- Carries both shoulder drives of a small robot arm on its turning column. Origin: column axis at the mounting face, y back, z up. Shoulder axis: y 0, z 32.
- Column: flange 44 across, pilot 21 × 2.5, four M3 threads on radius 18 at 45°. Cables rise through it and are tied down at y 25.
- Drive plates: seated at x ±27.5. Fixings, from the shoulder axis (y, z): (−29, 20), (−31, −14), (49, 0); dowels (6, −18), (49, 17). An 8 mm shaft passes at the axis, and a 4 mm layshaft ends just outside the cheek at (24, 0). Their bearings lie flush with the plates' seats, and the inner rings, about 10.6 and 5.6 across, must turn free of the cheeks.
- Link pins, 3.99 thick, held at (25.5, 10.5) from that axis.
- The linkage between the plates is 48 wide.
- A cover's feet stand at z 4, on (15.5, −26) and (±14, 46).
- Each drive: 3.9 N m peak. Both shafts must be in line.
- 1,500 a year.

Two parallel faces, 55 mm apart, decide everything here: if they lean, the two shafts are out of line. A block milled from solid would give that, but most of it would become chips. So the yoke is bent from 4 mm aluminium sheet as a U, and the outsides of both cheeks are then milled to 3 mm in one set-up. A bend half a degree out would otherwise tilt its shaft as much, which is 49 × tan 0.5° = 0.4 mm by the time its line reaches the other cheek.

The cheeks' inner faces are 49 mm apart and leave the linkage 0.5 mm a side. They rise to z 63.3, above all the fixings. Milling the outsides doesn't straighten the insides: a bend half a degree inward takes 55 × tan 0.5° = 0.48 mm of that 0.5 mm at the top. So before milling, neither cheek's top may stand more than 0.2 mm inward.

The two front fixings are countersunk from inside, so their heads stay out of the linkage's way. The dowel and pin holes go through both cheeks on common lines. A 21.2 mm hole in the floor fits the column's pilot and lets the cables up; two small holes behind it take the tie.

CAD program (OpenSCAD, mm):

```openscad
// Yoke. After bending, both cheeks are milled outside in one set-up: the gearboxes stand on parallel faces, whatever the bends' angles.

$fn = 96;
eps = 0.1;

CLEAR_M3 = 3.4;
SIDES = [1, -1];

SHOULDER = [-20, 165];
REAR_OFFSET = [25.5, 10.5];
PIN_SEAT = 3.97;
YOKE_Z = 133;
YOKE_T = 4;
CHEEK_T = 3;
CHEEK_TOP = 196.3;
SLOT_HALF = 24.5;
TIE_HALF = 6.8;
YOKE_TIE = 25;

YOKE_SPAN = [-36.5, 55];
CHEEK_LEAN = 1.5;
TURRET_SCREWS = [[15.5, -26], [14, 46], [-14, 46]];
DRIVE_X = SLOT_HALF + CHEEK_T;
LAYSHAFT = [0.6, 18];  // module, teeth
OUTPUT = [0.6, 62];
LAY_X = OUTPUT[0] * (OUTPUT[1] + LAYSHAFT[1]) / 2;
PLATE_BOLTS = [[-29, 20], [-31, -14]];  // the bolts' heads lie flush in the cheeks' inner faces
PLATE_SCREWS = [[49, 0]];
PLATE_DOWELS = [[6, -18], [49, 17]];

front = YOKE_SPAN[0];
back = YOKE_SPAN[1];
edge = SLOT_HALF - YOKE_T;
axis = SHOULDER[1] - YOKE_Z;
high = CHEEK_TOP - YOKE_Z;

// sketch in (y, z), height x
module along_x() {
    rotate([90, 0, 90]) children();
}

// Holes down through the base.
module base_holes(d, points) {
    for (p = points)
        translate([p[0], p[1], -eps]) cylinder(d = d, h = YOKE_T + 2 * eps);
}

// Holes across both cheeks, placed from the shoulder's axis.
module cheek_holes(d, points) {
    along_x()
        for (p = points)
            translate([p[0], axis + p[1], -30]) cylinder(d = d, h = 60);
}

// A hole for an ISO 10642 screw whose head lies flush with z = 0 and whose shank points up.
module countersink(d, depth = 10) {
    top = 1.12 * d + 0.02;
    bore = (d + 0.4) / 2;
    rotate_extrude()
        polygon([[0, -1], [top, -1], [top, 0], [bore, top - bore], [bore, depth], [0, depth]]);
}

// The space inside a bend of radius r, open upwards.
module trough(r, top) {
    hull() {
        for (s = SIDES)
            translate([s * edge, 2 * YOKE_T]) circle(r);
        translate([-edge - r, 2 * YOKE_T]) square([2 * (edge + r), top - 2 * YOKE_T]);
    }
}

// The bent sheet seen from the front, its cheeks milled outside.
module section() {
    intersection() {
        difference() {
            trough(2 * YOKE_T, high + 1);
            trough(YOKE_T, high + 2);
        }
        translate([-DRIVE_X, -1]) square([2 * DRIVE_X, high + 3]);
    }
}

// The yoke seen from the side.
module side(r_front = 17, r_back = 3) {
    rise = high - 2 * YOKE_T;
    lean = atan(CHEEK_LEAN / rise);
    hull() {
        translate([front, -1]) square([back - front, 2 * YOKE_T + 1]);
        translate([back - r_back, high - r_back]) circle(r_back);
        translate([front + (rise - r_front) * tan(lean) + r_front / cos(lean), high - r_front])
            circle(r_front);
    }
}

module yoke() {
    difference() {
        intersection() {
            translate([0, back + 1, 0]) rotate([90, 0, 0])
                linear_extrude(back - front + 2) section();
            along_x() translate([0, 0, -30]) linear_extrude(60) side();
        }

        base_holes(21.2, [[0, 0]]);
        base_holes(3.2, [for (s = SIDES) [s * TIE_HALF, YOKE_TIE]]);
        base_holes(CLEAR_M3, [for (a = [45 : 90 : 315]) 18 * [cos(a), sin(a)]]);
        base_holes(3, TURRET_SCREWS);

        cheek_holes(13, [[0, 0]]);
        cheek_holes(6.8, [[LAY_X, 0]]);
        cheek_holes(3, concat(PLATE_SCREWS, PLATE_DOWELS));
        cheek_holes(PIN_SEAT, [REAR_OFFSET]);

        for (s = SIDES, p = PLATE_BOLTS)
            translate([s * SLOT_HALF, p[0], axis + p[1]])
                rotate([0, s * 90, 0]) countersink(3);
    }
}

yoke();
```
